The belly of our tracked robot has a large hatch, closed by a screwed cover. Grass and grit must not work in round the edge. Everything is centred on the hatch, which is 656 x 192 mm with 10 mm corners; the cover is 700 x 232 mm with the same corners.

The cover doesn't touch the hull. It seats on 22 round stops, 7.1 mm in diameter, that hold it 2 mm off. They stand in rows at y = ±106.5 mm, every 85 mm from x = -340 to 340, with two more at each end at y = ±35.5 mm. The seal fills that gap, and must stay on the hull when the cover comes off for service. We need 100 a year.

The stops set the gap, so the seal can be soft and can't be over-tightened. I take 3 mm self-adhesive closed-cell foam: in the 2 mm gap it is squeezed by a third, enough to follow a slightly uneven sheet. Its sticky side holds it to the hull.

The ring follows the cover outside and the hatch inside, which gives a band 20 mm wide along the sides and 22 mm at the ends. The stops pass through 8 mm holes, 0.9 mm over their size, so that the foam doesn't climb onto a stop and hold the cover off. The narrowest strip left beside a hole is 5.5 mm, at the outer edge.

It is cut by laser in one piece, with no joints at the corners to leak. At a hundred a year a cutting die wouldn't pay.

CAD program (FreeCAD, mm):

```python
"""Gasket."""

import FreeCAD as App
import Part
from FreeCAD import Vector

HATCH = (656, 192)
COVER, COVER_R = (700, 232), 10
COVER_PITCH = (85, 71)
COVER_HOLES = [(i * COVER_PITCH[0], (j - 1.5) * COVER_PITCH[1]) for i in range(-4, 5) for j in range(4) if abs(i) == 4 or j in (0, 3)]
COVER_STOP_D = 7.1
GASKET_T = 3


def rounded_plate(length, width, radius, thickness):
    plate = Part.makeBox(length, width, thickness, Vector(-length / 2, -width / 2, 0))
    corners = [e for e in plate.Edges if e.BoundBox.ZLength > thickness / 2]
    return plate.makeFillet(radius, corners)


gasket = rounded_plate(*COVER, COVER_R, GASKET_T)
gasket = gasket.cut(rounded_plate(*HATCH, COVER_R, GASKET_T))
holes = [Part.makeCylinder((COVER_STOP_D + 0.9) / 2, GASKET_T, Vector(x, y, 0)) for x, y in COVER_HOLES]
gasket = gasket.cut(holes)

result = gasket
Part.show(result)
```
